Job: carry a belt pulley's torque forward to a hollow reducer, while cables pass through the middle. Datum is the rear face of the reducer's input hub; distances run backward from it.

- Hub: 78 mm outside, 55 mm bore, six M3 threads on a 71 mm circle.
- Ball bearing 60 × 78 × 10 at 109.5 to 119.5 mm. It needs a stop on its front side, no larger than 65 mm.
- A loose spacing ring from 119.5 to 136 mm, then the pulley, bore 60 mm, to 157 mm. The pulley's 3 mm key stands 1.2 mm above the shaft, from 144.5 to 154.5 mm. An M4 set screw in the pulley's hub bears on the key at 153 mm and keeps the pulley from sliding off.
- Inside, a fixed plastic liner of 52.5 mm outside diameter runs the full length.
- The housing leaves 90 mm around the front end.

It turns at up to 3,580 rpm, reverses often and carries 4.2 N m at peak. Annual need: 800.

There are only 7.5 mm between the liner and the pulley's bore, as diameters, so the wall is thin by necessity. A 54 mm bore leaves 0.75 mm of running gap round the liner and 3 mm of wall under bearing and pulley. The keyway takes 1.8 mm of that and leaves 1.2 mm. The key force is small, 4.2 / 0.03 = 140 N, but I choose 7075-T6 for this spot. Steel would nearly triple the tube's own inertia, which the motor has to reverse.

The pulley's set screw presses harder on the thin wall than the torque does. At a usual 1.5 N m it pushes with about 1.5 / (0.2 × 0.004) = 1,900 N, which can bend the wall in against the liner. It must be set to only 0.2 N m, or 250 N, and held with threadlocker. The 11 mm of full wall beside the keyway, under the pulley, then bear at most 0.32 × 250 × 28.5 / (11 × 3² / 6) = 140 MPa, against a yield strength of about 500 MPa.

It is turned from tube. Ahead of the bearing the outside grows to 64 mm, which makes the bearing's stop. The journal is 60.01 mm for a tight inner ring; behind it the tube is 59.96 mm, so ring, spacer and pulley slide on from the rear.

The 84 mm front flange has a 4 mm deep socket that centres on the hub, and six 3.4 mm holes.

The model, in FreeCAD:

```python
"""Drive tube."""

import math
import FreeCAD as App
import Part
from FreeCAD import Vector

X, Z = Vector(1, 0, 0), Vector(0, 0, 1)


def polar(r, angle, about=(0, 0)):
    return about[0] + r * math.cos(math.radians(angle)), about[1] + r * math.sin(math.radians(angle))


def even(count, start=0):
    return [start + 360 * k / count for k in range(count)]


def circle(d, angles, about=(0, 0)):
    return [polar(d / 2, a, about) for a in angles]


def key_seat(shaft, width, high, z, length):
    """A closed keyway that looks along +x."""
    level = shaft / 2 + high - width
    r = width / 2
    low, top = z - (length - width) / 2, z + (length - width) / 2
    outline = Part.Wire([
        Part.LineSegment(Vector(level, r, low), Vector(level, r, top)).toShape(),
        Part.Arc(Vector(level, r, top), Vector(level, 0, top + r), Vector(level, -r, top)).toShape(),
        Part.LineSegment(Vector(level, -r, top), Vector(level, -r, low)).toShape(),
        Part.Arc(Vector(level, -r, low), Vector(level, 0, low - r), Vector(level, r, low)).toShape(),
    ])
    return Part.Face(outline).extrude(X * width)


KEY = {60: (3, 1.2)}  # DIN 6885, by shaft: width, height above the shaft; the thin drive tube takes a small key
JOURNAL_6812 = 60.01
WAVE_HUB = 78
WAVE_INPUT_BOLTS = circle(71, even(6))
J4_TUBE = [(27.5, -157), (29.5, -157), (29.98, -156), (29.98, -120), (JOURNAL_6812 / 2, -119.5), (JOURNAL_6812 / 2, -109.5), (32, -109.5), (32, -5), (41.5, -5), (42, -4.5), (42, 3.5), (41.5, 4), (39.5, 4), (WAVE_HUB / 2 + 0.02, 3.5),
           (WAVE_HUB / 2 + 0.02, 0), (27, 0), (27, -156.5)]
TUBE_HOLES = [Part.makeCylinder(3.4 / 2, 5.35, Vector(x, y, -5.15)) for x, y in WAVE_INPUT_BOLTS]
TUBE_KEY = key_seat(60, *KEY[60], -149.5, 10)


def revolved(profile):
    """A profile of corners (radius, height) turned about the z axis."""
    points = [Vector(r, 0, z) for r, z in profile]
    section = Part.Face(Part.makePolygon(points + points[:1]))
    return section.revolve(Vector(0, 0, 0), Z, 360)


result = revolved(J4_TUBE).cut(TUBE_HOLES + [TUBE_KEY])
Part.show(result)
```
